Along the front of a warehouse robot's base, a thin sheet panel meets a sheet deck at a square edge. A trim must cover the panel's raw edge and the deck's bend, where people's legs and totes brush past.

Datum: the panel's outer face at deck height, in the middle.
- The panel's top edge is flush with the deck's upper face.
- Three M3 screws enter from the front at 0 and 95 mm to each side, 13.2 mm below the deck's face. They also clamp the panel to the deck's flange.
- The neighbouring trims begin 140.2 mm to each side, and the seams should look closed.
- The shop's equipment for such pieces holds 165 x 165 x 300 mm.
- Painted to match the other trims. 50 a year.

An angle section covers both edges with one piece. Its apron is 4 mm thick and hangs 23 mm below the deck's face, which leaves nearly 10 mm of material under the screws' centres. Its lip is 3 mm thick and reaches 20 mm back over the deck. The outer top edge is rounded to 3 mm, since that is what legs and totes meet.

I make it 279.6 mm long. That leaves 0.4 mm at each neighbour, and it lies lengthwise in the 300 mm chamber.

At 50 a year a mould is out of the question, and a sintered PA12 piece needs no draft and no tool. The three holes are 3.4 mm, so the trim can shift by 0.2 mm to even out its two seams before the screws are tightened. Then it is painted.

The part in OpenSCAD (millimetres):

```openscad
// Front rim, in the robot's place: the origin lies on the ground under the base's middle, z is up and -y is forward.
// The brief's datum, on the panel's outer face at the deck's upper face, is at (0, -296, 302.47).

$fn = 96;
eps = 0.01;

CLEAR_3 = 3.4;
SEAM = 0.2;  // half the gap between two covers
SMALL_LENGTH = 23.5;
SMALL_FLANGE = 3;
SMALL_LUG = 4;
SMALL_SEAT = SMALL_FLANGE + SMALL_LENGTH + SMALL_LUG;  // from the output face to the mounting face
BASE_L = 296;  // half size of the panels' outline
TRIM_T = 4;
RIM_H = 26;
RIM_W = 20;
RIM_X = 140;
RIM_R = 3;
PANEL_T = 1.21;
TOP_T = 4.76;
CROWN_Z = 186;
TOP_Z = CROWN_Z + SMALL_SEAT;
DECK_POST = 80;
DECK_Z = TOP_Z + TOP_T + DECK_POST;
RIM_Z = DECK_Z + PANEL_T + 3;
RIM_SCREW_Z = DECK_Z - 12;
RIM_FRONT_SCREWS = [95, 0, -95];

// The rim's section in (y, z): a skirt in front of the panel and a lip over the deck
module rim_section() {
    front = -BASE_L - TRIM_T;
    steps = $fn / 4;
    polygon(concat(
        [
            [front, RIM_Z - RIM_H],
            [-BASE_L, RIM_Z - RIM_H],
            [-BASE_L, DECK_Z + PANEL_T],
            [-BASE_L + RIM_W, DECK_Z + PANEL_T],
            [-BASE_L + RIM_W, RIM_Z]
        ],
        [for (i = [0 : steps])
            let (a = 90 + 90 * i / steps)
            [front + RIM_R + RIM_R * cos(a), RIM_Z - RIM_R + RIM_R * sin(a)]]
    ));
}

module rim() {
    rotate([90, 0, 90])
        linear_extrude(height = 2 * (RIM_X - SEAM), center = true)
            rim_section();
}

module skin_holes(d) {
    for (x = RIM_FRONT_SCREWS)
        translate([x, -BASE_L - TRIM_T - eps, RIM_SCREW_Z])
            rotate([-90, 0, 0])
                cylinder(d = d, h = TRIM_T + 2 * eps);
}

difference() {
    rim();
    skin_holes(CLEAR_3);
}
```
